Top half of a toy quadcopter's body. Datum: floor, midway between the front rotor axes, y aft, mm. Axes: (±64, 0), (0, 133). A 5.7 shaft tube ends at z 37.45 in front and 45.95 at the tail; steady it. Motors, 7 across, lie 9.7 to 29.7 inward of the axes at z 29 and 37.5, front arms run 25° aft. Guards sit outward at z 33 and 41.5, from radius 8.1, over ±72°, fixed at radius 10.2, ±60°; a tail skid shares the tail's two. The lower shell meets it at z 29 (32 aft, 35.5 nose), with 3.7 sockets at (0, 12.3, 36), (±13.7, 60.5, 28.8), (±6.8, 93.5, 30.2) and 36.5 along each arm at z 28. A canopy fixes on 3 mm posts that end at (0, 24, 48.5) and (0, 74, 44). Eye windows, 11.3 × 1.6, sit at (±12, 5.9), turned 35°; the nose lamp, 5.4 across, at z 38.3, with a 7.4 flange from y 1.5 to 2.6. Guards take 3 N. 50,000 yearly.

This is a light cover with many fixed points, so it is injection moulded in ABS with a 0.9 mm skin. Everything opens along z, and the mould needs no slides.

- Seven 3.5 mm bosses enter the lower shell's sockets and take screws from below, so the top shows none of them. With 6 mm pilot holes alone, the five in the body would be solid above them, 3.6 to 3.8 mm thick under a 0.9 mm skin, and would leave sink marks in the top. These five holes therefore run on to within 1 mm of the skin, 11 to 14.7 mm deep. A 1.3 mm core pin of that length would bend, so only the last 6 to 7.7 mm are a pilot hole; up to there the hole is 2 mm wide, for 5 mm in the rear two and 7 mm in the other three. Each screw is longer by the depth of this wide part: 1.7 × 10 mm in the rear two and 1.7 × 12 mm in the other three, against 1.7 × 5 mm in the arms. A long screw would break through an arm's top, so keep the lengths apart at assembly. All seven bosses still meet the skin with walls of 1.2 to 1.3 mm, so look for faint marks on the first mouldings.
- Each pod has a step for its guard. A 3 mm post under each front guard screw carries the clamping load down to the lower shell; the tail's posts take the screws themselves.
- A 5.9 mm hole in each pod steadies the shaft tube. A saddle rib bears the motor's rear end, and a second rib stops it from backing out.
- Slots over the motors let heat out.
- The canopy's two seats have 1.2 mm floors and are screwed from inside.
- Large openings under the canopy leave out plastic where nobody sees it.
- The eye slits are 11.5 × 1.8 mm, 0.1 mm clear of the windows all round.

The model, in build123d:

```python
"""Upper shell."""

import math
from functools import cache
from build123d import *

FRONT_X, TAIL_Y, SWEEP = 64, 133, 25
FRONT_Z = 29
UPPER_Z = 37.5
WALL = 0.9
DRAFT = 1
PIN_DRAFT = 0.6
RELIEF = 0.7
GAP = 0.1
TAIL_SEAM, NOSE_SEAM, NOSE_HALF = 32, 35.5, 22
NOSE_RAMP, TAIL_RAMP = (1, 12), (40, 110)  # where the seam between the shells changes height
BACK = [(-2, 3.6, 35.5, 3.1, 39.5, 42), (0, 8.5, 35.5, 7.5, 40, 44), (4, 15, 34, 13.8, 41, 47), (10, 20, 30, 19, 42.5, 50.5),
        (17, 22.5, 29, 21.5, 44, 52.5), (26, 23, 29, 22, 44.5, 53.2), (45, 21, 29, 20, 43, 52), (62, 18, 30, 17, 40.5, 49.5),
        (86, 13.2, 31, 12.3, 39, 45.5), (106, 8.4, 32, 7.5, 40, 43.4), (116, 7, 32, 6.2, 40.7, 43.2), (126, 7, 32, 6.2, 40.7, 43.2)]
ARM_TOP = [(8, 7, 29, 6.3, 33, 34.7), (30, 7, 29, 6.3, 33, 34.7), (38, 7.2, 29, 6.3, 34, 36), (46, 7.8, 29, 6.6, 38, 40.5), (52, 8, 29, 6.6, 40, 42.5)]
BONNET = ([(0, 5.5), (5, 8.3), (9.6, 14), (12.2, 20)], [(12.2, 20), (8.8, 15.6), (4.6, 12.6), (0, 12.2)])
BROW = ([(2.6, 0.6), (9.6, 9.2), (14.2, 19), (15.9, 30), (15.3, 46)], [(14.4, 46), (14.5, 30), (12.9, 19.3), (8.3, 9.9), (1.4, 1.2)])
STRAKE = ([(19.2, 12.5), (20.9, 17), (21.4, 26), (20.7, 36), (19.4, 46)], [(16.2, 46)], [(16.2, 44.9)], [(18.5, 44.9), (19.7, 36), (20.4, 26), (19.9, 17.3), (18.4, 13)])
EYE_AT, EYE_ANGLE, EYE_LENGTH, EYE_WIDTH = (12, 5.9), 35, 11.5, 1.8
EYE_FOOT = 40.5
GILLS, GILL_ANGLE, GILL_WIDTH = [(16.9, 15.8, 4.6), (18, 22, 4.2), (18.4, 27.6, 3.4)], 50, 2
HATCHES = [(43, 21, 25), (61, 18, 18), (88, 10, 19)]  # openings under the canopy: station, width, length
CANOPY_POSTS = [(24, 48.5), (74, 44)]  # station and seat
POD_R, POD_SHOULDER, POD_CROWN_R, POD_TOP = 12.3, 4.4, 6, 8.7
LEDGE_R, LEDGE_Z, LEDGE_HALF = 8, 4, 72
PILLAR_R, SPOKE_ANGLE = 10.2, 60
POD_VENTS, POD_VENT_R, POD_VENT = (92, 112, 132), 9.5, (3, 1.5)
ARM_VENTS, ARM_VENT_Y, VENT_WIDTH = [(15, 1.8), (18.2, 1.8), (24, 6.6)], 2.7, 1.3  # distance from the axis, length
SADDLE_X = 28
ARM_SCREW_X = 36.5
RIB = 0.9
SMALL_PILOT = 1.05
SMALL_CLEAR = 1.6
SMALL_BOSS = 3
LARGE_PILOT = 1.3
LARGE_BOSS = 3.5
WELL_FLOOR = 1.2
# Holes in the bosses, in the order of SHELL_SCREWS: whole depth, to within 1 mm of the skin, and depth of the wide part, which the screw passes freely
BOSS_HOLES = [(14, 7), (6, 0), (6, 0), (14.7, 7), (14.7, 7), (11, 5), (11, 5)]
WIDE_HOLE = 2
SKID_PILOT = 3.7
NOSE_SCREW, WAIST_SCREW, BOOM_SCREW = (12.3, 36), (13.7, 60.5), (6.8, 93.5)
TUBE_D = 5.8
MOTOR_D = 7
MOTOR_LENGTH = 20
MOTOR_X = 9.7
LENS_D = 5.4
LENS_FLANGE = (7.4, 1.1)
NOSE_LAMP = (2.6, 38.3)
FRONT_PODS = [Pos(FRONT_X, 0) * Rot(0, 0, -SWEEP), Pos(-FRONT_X, 0) * Rot(0, 0, 180 + SWEEP)]
TAIL_POD = Pos(0, TAIL_Y) * Rot(0, 0, 90)
TOP_DRIVES = [*(pod * Pos(0, 0, FRONT_Z) for pod in FRONT_PODS), TAIL_POD * Pos(0, 0, UPPER_Z)]
PILLARS = [Rot(0, 0, side * SPOKE_ANGLE) * Pos(PILLAR_R, 0) for side in (1, -1)]


def seam_height(y):
    return FRONT_Z + (TAIL_SEAM - FRONT_Z) * min(max((y - TAIL_RAMP[0]) / (TAIL_RAMP[1] - TAIL_RAMP[0]), 0), 1)


SHELL_SCREWS = [(Pos(0, *NOSE_SCREW), 0),
                *((pod * Pos(-ARM_SCREW_X, 0, FRONT_Z - 1), 0) for pod in FRONT_PODS),
                *((Pos(side * x, y, seam_height(y) - 1.1), side) for x, y in (WAIST_SCREW, BOOM_SCREW) for side in (1, -1))]


def peg(d, z0, z1, draft=0.0):
    """A round post of diameter d at z0, which widens toward z1 by the draft."""
    plane = Plane((0, 0, z0), z_dir=(0, 0, z1 - z0))
    if not draft:
        return Solid.make_cylinder(d / 2, abs(z1 - z0), plane)
    return Solid.make_cone(d / 2, d / 2 + abs(z1 - z0) * math.tan(math.radians(draft)), abs(z1 - z0), plane)


def pin_hole(d, mouth, floor):
    """A moulded hole for a screw, which narrows from its mouth."""
    return peg(d - 0.05, floor, mouth, PIN_DRAFT)


def pad(x, y, radius, z0, z1, draft=0.0):
    """A rounded block, x by y at z0, which widens toward z1 by the draft."""
    grow = abs(z1 - z0) * math.tan(math.radians(draft))
    with BuildPart() as block:
        for z, more in ((z0, 0), (z1, grow)):
            with BuildSketch(Plane.XY.offset(z)):
                RectangleRounded(x + 2 * more, y + 2 * more, radius + more)
        loft(ruled=True)
    return block.part


def slot(length, width, z0, z1):
    with BuildPart() as cut:
        with BuildSketch(Plane.XY.offset(z0)):
            SlotOverall(length, width)
        extrude(amount=z1 - z0)
    return cut.part


def both(shape):
    return [shape, shape.mirror(Plane.YZ)]


def fused(first, *others):
    return first.fuse(*others)


def eased(rows, count):
    """Rows at even steps, on curves that pass through the given ones and never overshoot them."""
    steps = [math.hypot(b[0] - a[0], max(abs(v - u) for u, v in zip(a[1:], b[1:]))) ** 0.6 for a, b in zip(rows, rows[1:])]
    rates = [[(v - u) / h for u, v in zip(a, b)] for a, b, h in zip(rows, rows[1:], steps)]
    slopes = [rates[0], *([2 * p * q / (p + q) if p * q > 0 else 0 for p, q in zip(a, b)] for a, b in zip(rates, rates[1:])), rates[-1]]
    out = []
    for i in range(count):
        s, k = i * sum(steps) / (count - 1), 0
        while k < len(steps) - 1 and s > steps[k]:
            s, k = s - steps[k], k + 1
        t, h = s / steps[k], steps[k]
        out.append([(1 + 2 * t) * (1 - t) ** 2 * a + t * (1 - t) ** 2 * h * p + t * t * (3 - 2 * t) * b + t * t * (t - 1) * h * q
                    for a, b, p, q in zip(rows[k], rows[k + 1], slopes[k], slopes[k + 1])])
    return out


def arch(y, half, rim, crease_x, crease_z, crown, past):
    """A section across Y: two leaning sides, which run on past the rim, and a crowned roof between the creases."""
    shoulder = crease_z + 0.8 * (crown - crease_z)
    roof = [(crease_x, crease_z), (0.86 * crease_x, shoulder), (0.4 * crease_x, (32 * crown - 2 * crease_z - 10 * shoulder) / 20)]
    side = [(half + 0.2, rim - past), (half - 0.15, (rim - past + crease_z) / 2), (crease_x, crease_z)]
    at = lambda points, hand: [(hand * x, y, z) for x, z in points]
    return Wire([Edge.make_bezier(*at(side, 1)), Edge.make_bezier(*at(roof, 1), *at(roof[::-1], -1)),
                 Edge.make_bezier(*at(side[::-1], -1)), Edge.make_line(*at(side[:1], -1), *at(side[:1], 1))])


def body(rows, inset=0.0):
    """A smooth solid along Y through the rows, or the one that lies `inset` inside it."""
    up = math.copysign(1, rows[0][5] - rows[0][2])
    rows = eased(rows, 2 * len(rows))
    sections = []
    for k, (y, half, rim, crease_x, crease_z, crown) in enumerate(rows):
        a, b = rows[max(k - 1, 0)], rows[min(k + 1, len(rows) - 1)]
        slope = [(v - u) / (b[0] - a[0]) for u, v in zip(a, b)]
        along = inset * (1 if k == 0 else -1 if k == len(rows) - 1 else slope[1] / math.hypot(1, slope[1]))
        moved = lambda i, size, way: size + slope[i] * along - way * inset * math.hypot(1, slope[i])
        sections.append(arch(y + along, moved(1, half, 1), rim, moved(3, crease_x, 1), crease_z - 0.5 * up * inset, moved(5, crown, up), up * (2.5 + inset)))
    return Solid.make_loft(sections)


@cache
def back(inset=0.0):
    return body(BACK, inset)


def plan(*curves, z0=36):
    """An upright prism whose outline is the curves, joined by lines."""
    with BuildPart() as prism:
        with BuildSketch(Plane.XY.offset(z0)):
            with BuildLine():
                for points, following in zip(curves, curves[1:] + curves[:1]):
                    if len(points) > 1:
                        Spline(*points)
                    if points[-1] != following[0]:
                        Line(points[-1], following[0])
            make_face()
        extrude(amount=60 - z0, dir=(0, 0, 1))
    return prism.part


def flipped(points):
    return [(-x, y) for x, y in points[::-1]]


@cache
def below_seam():
    """All that lies under the seam between the shells."""
    with BuildPart() as below:
        with BuildSketch(Plane.YZ):
            Polygon((-60, -20), (200, -20), (200, TAIL_SEAM), (TAIL_RAMP[1], TAIL_SEAM), (TAIL_RAMP[0], FRONT_Z), (-60, FRONT_Z), align=None)
        extrude(amount=130, both=True)
        with BuildSketch(Plane.YZ):
            Polygon((-8, FRONT_Z), (NOSE_RAMP[1], FRONT_Z), (NOSE_RAMP[0], NOSE_SEAM), (-7, NOSE_SEAM), align=None)
        extrude(amount=NOSE_HALF, both=True)
    return below.part


def sector(radius, half, z0, z1, inset=0.0):
    """The step for a guard: all beyond the radius and within the half angle, with drafted walls."""
    with BuildPart() as step:
        for z in (z0, z1):
            grow = inset + (z - z0) * math.tan(math.radians(2 * DRAFT))
            with BuildSketch(Plane.XY.offset(z)):
                with Locations((-grow / math.sin(math.radians(half)), 0)):
                    Polygon((0, 0), *((20 * math.cos(a), 20 * math.sin(a)) for a in map(math.radians, (-half, 0, half))), align=None)
                Circle(radius - grow, mode=Mode.SUBTRACT)
        loft(ruled=True)
    return step.part


def pod_top(rim, inset):
    """The dome of a pod, from below the rim's height, with the guard's step."""
    r, lean = POD_R - inset, math.tan(math.radians(1.2 * DRAFT))
    shoulder, crown = (r - lean * (POD_SHOULDER - rim), POD_SHOULDER - 0.3 * inset), (POD_CROWN_R - 0.1 * inset, POD_TOP - inset)
    with BuildPart() as pod:
        with BuildSketch(Plane.XZ):
            with BuildLine():
                Polyline(crown, (0, crown[1]), (0, rim - 2 - inset), (r + lean * (2 + inset), rim - 2 - inset), shoulder)
                RadiusArc(shoulder, crown, -(8.5 - inset))
            make_face()
        revolve(axis=Axis.Z)
        add(sector(LEDGE_R, LEDGE_HALF, LEDGE_Z - inset, POD_TOP + 1, inset), mode=Mode.SUBTRACT)
    return pod.part


def nose_arch(radius, y0, y1):
    """An arch round the nose lamp, open below, with a drafted front end."""
    y, z = NOSE_LAMP
    with BuildPart() as hood:
        with BuildSketch(Plane.XZ.offset(-y1 - 1)):
            with Locations((0, z)):
                Circle(radius)
                Polygon((-radius, 0), (-radius - 0.1, -5), (radius + 0.1, -5), (radius, 0), align=None)
        extrude(amount=y1 - y0 + 2)
        with BuildSketch(Plane.YZ):
            Polygon((y0 - 0.1, z - 6), (y1, z - 6), (y1, z + 5), (y0 + 0.15, z + 5), align=None)
        extrude(amount=2 * radius, both=True, mode=Mode.INTERSECT)
    return hood.part


def eye_prisms(play=0.0, z0=EYE_FOOT):
    return both(Pos(*EYE_AT) * Rot(0, 0, EYE_ANGLE) * slot(EYE_LENGTH - 2 * play, EYE_WIDTH - 2 * play, z0, 55))


def tube_hole():
    """The hole in a pod that steadies the shaft tube."""
    return peg(TUBE_D + GAP, POD_TOP - 2, POD_TOP + 2)


def saddle():
    """The rib that bears a motor's rear end."""
    return (Pos(-SADDLE_X, 0) * pad(RIB, 5.6, 0.3, 2.4, 6, DRAFT)).cut(Rot(0, -90, 0) * peg(MOTOR_D + 2 * GAP, 0, 40))


def motor_stop():
    """The rib behind a motor's rim, which stops it from backing out."""
    return Pos(-(MOTOR_X + MOTOR_LENGTH + 2 * GAP + RIB / 2), 0) * pad(RIB, 3, 0.3, 2.3, 6, DRAFT)


def shell(skin, room, inside, outside, lower):
    """A half shell: the skin on its side of the seam, less the room, with bosses and ribs, less the openings."""
    keep, past = (Mode.INTERSECT, Mode.SUBTRACT) if lower else (Mode.SUBTRACT, Mode.INTERSECT)
    with BuildPart() as proud:
        add(inside)
        add(below_seam(), mode=past)
    with BuildPart() as half:
        add(skin)
        add(below_seam(), mode=keep)
        add(room.cut(*inside), mode=Mode.SUBTRACT)
        add(proud.part)
        add(outside, mode=Mode.SUBTRACT)
    return half.part


def upper_body(inset):
    arm = Rot(0, 0, 90) * body(ARM_TOP, inset)
    pods = [place * pod_top(rim - place.position.Z, inset) for place, rim in zip(TOP_DRIVES, (FRONT_Z, FRONT_Z, TAIL_SEAM))]
    return fused(back(inset), *(pod * arm for pod in FRONT_PODS), *pods)


@cache
def upper_features():
    """The upper shell's skin, its room, what stands in the room, and the openings."""
    bonnet = plan(BONNET[0], BONNET[1] + flipped(BONNET[1])[1:], flipped(BONNET[0]), z0=44)
    ridges = [(back(-RELIEF) & prism).cut(back(WALL / 2)) for prism in (bonnet, *both(plan(*BROW, z0=41)), *both(plan(*STRAKE, z0=41)))]
    hood = nose_arch(LENS_D / 2 + 1.2, BACK[0][0] - 0.5, NOSE_LAMP[0] - LENS_FLANGE[1])
    skin = fused(upper_body(0), *ridges, hood)
    notch = nose_arch(LENS_D / 2 + GAP, BACK[0][0] - 2, NOSE_LAMP[0])
    lamp_seat = Pos(0, NOSE_LAMP[0] - LENS_FLANGE[1] - 3) * pad(LENS_FLANGE[0] + 0.6, 6, 0.3, NOSE_SEAM + 12, NOSE_SEAM - 5, -PIN_DRAFT)
    room = fused(upper_body(WALL).cut(lamp_seat), notch)

    inside = []
    for (place, tie), (depth, wide) in zip(SHELL_SCREWS, BOSS_HOLES):
        boss = peg(LARGE_BOSS, 0, 18, PIN_DRAFT)
        if tie:
            boss = boss.fuse(Pos(tie * 3, 0) * pad(6, RIB, 0.3, 1.4, 17, PIN_DRAFT))
        holes = [pin_hole(LARGE_PILOT, wide - 1, depth), *([pin_hole(WIDE_HOLE, -1, wide)] if wide else [])]
        inside.append(place * boss.cut(*holes))
    for place, rim in zip(TOP_DRIVES, (FRONT_Z, FRONT_Z, TAIL_SEAM)):
        inside += [place * saddle(), place * motor_stop()]
        foot = rim - place.position.Z
        post = peg(SMALL_BOSS, foot, LEDGE_Z, PIN_DRAFT)
        inside += [place * pillar * (post.cut(pin_hole(SMALL_PILOT, foot - 1, foot + SKID_PILOT)) if rim == TAIL_SEAM else post) for pillar in PILLARS]
    inside += [Pos(0, y) * peg(SMALL_BOSS + 2.4, seat - WELL_FLOOR, seat + 6, DRAFT) for y, seat in CANOPY_POSTS]

    outside = [*eye_prisms(), *(Pos(0, y) * pad(width, length, 3, 41, 58, DRAFT) for y, width, length in HATCHES)]
    for x, y, length in GILLS:
        outside += both(Pos(x, y) * Rot(0, 0, GILL_ANGLE) * slot(length, GILL_WIDTH, 43, 58))
    for y, seat in CANOPY_POSTS:
        outside.append(Pos(0, y) * peg(SMALL_BOSS + 0.2, seat, 58, DRAFT).fuse(peg(SMALL_CLEAR, seat - 2, seat + 1)))
    for place, hole, vents in zip(TOP_DRIVES, (SMALL_CLEAR, SMALL_CLEAR, SMALL_PILOT), (ARM_VENTS, ARM_VENTS, ARM_VENTS[:2])):
        outside.append(place * tube_hole())
        outside += [place * pillar * pin_hole(hole, LEDGE_Z + 1, -0.4) for pillar in PILLARS]
        for side in (1, -1):
            outside += [place * Rot(0, 0, side * angle) * Pos(POD_VENT_R, 0) * slot(*POD_VENT, LEDGE_Z, POD_TOP + 1) for angle in POD_VENTS]
            outside += [place * Pos(-x, side * ARM_VENT_Y) * slot(length, VENT_WIDTH, 3.5, POD_TOP) for x, length in vents]
    return skin, room, inside, outside


result = shell(*upper_features(), lower=False)
```
